The crane's tilting head has two side plates, 74 mm apart inside. A carriage with the pane slides across in front of them, and something must tie the two together. Measure from the head's pivot axis.

- Two 30 mm guide rods cross the gap 58 mm ahead of the axis, at heights of 38 and 130. The lower one's bushes, 34 mm across, stand 2 mm into the gap from each side plate.
- A lead screw's nut at height -8 reaches as far forward as the rods.
- The carriage's back passes 90 mm ahead, along the whole width.
- A link's boss, 56 mm across, turns round the upper rod.

With 300 kg shifted 60 mm off centre, the two side plates are pushed past each other, up and down, with about 2 kN. Their bores must stay in line. Used outdoors, 20 a year.

Space decides this piece more than load. The rods and the nut reach 73 mm ahead of the axis and the carriage passes at 90 mm, so there are 17 mm to work in. An 8 mm plate at 78 mm leaves 5 mm behind it and 4 mm in front, enough for weld distortion and paint. The lower rod's bushes reach 75 mm, which leaves only 3 mm in the corners beside them, so any weld behind the plate is left out there, from height 20 to 56.

It runs from 15 mm below the axis to 90 mm above. The link's boss comes down to 102 mm, so the plate stops 12 mm under it.

I cut it as a 74 × 105 mm rectangle from S355 and weld it to both sides. In shear, 2 kN over 105 × 8 mm is only 2.4 MPa. Its real use is to hold the side plates square to each other, so that the rod bores stay in line and the carriage doesn't bind.

The part in build123d (millimetres):

```python
"""Bracket web. z is the height from the head's pivot axis and -y is forward; y = 0 is the plate's back, 78 mm ahead of that axis."""

from math import asin, atan2, cos, hypot, sin
from build123d import *

BRACKET_X = 37
ADD = Mode.ADD


def contour(*nodes):
    """The outline of a belt laid anticlockwise round corners (u, v) and circles (u, v, radius); a negative radius is hollow."""
    nodes = [(*n, 0)[:3] for n in nodes]
    runs = []
    for (u0, v0, r0), (u1, v1, r1) in zip(nodes, nodes[1:] + nodes[:1]):
        a = atan2(v1 - v0, u1 - u0) - asin((r1 - r0) / hypot(u1 - u0, v1 - v0))
        runs.append((Vector(u0 + r0 * sin(a), v0 - r0 * cos(a)), Vector(u1 + r1 * sin(a), v1 - r1 * cos(a))))
    edges = []
    for (a, b), (c, _) in zip(runs, runs[1:] + runs[:1]):
        edges.append(Edge.make_line(a, b))
        if (c - b).length > 1e-6:
            edges.append(Edge.make_tangent_arc(b, (b - a).normalized(), c))
    return Face(Wire(edges))


def oblong(u0, u1, v0, v1, r=0):
    return contour((u0 + r, v0 + r, r), (u1 - r, v0 + r, r), (u1 - r, v1 - r, r), (u0 + r, v1 - r, r))


def plate(outline, t, on=Plane.XY, mode=ADD):
    extrude(on * outline, t, dir=on.z_dir, mode=mode)


FRONT = Plane.XZ

with BuildPart() as web:
    plate(oblong(-BRACKET_X, BRACKET_X, -15, 90), 8, FRONT)

result = web.part
```
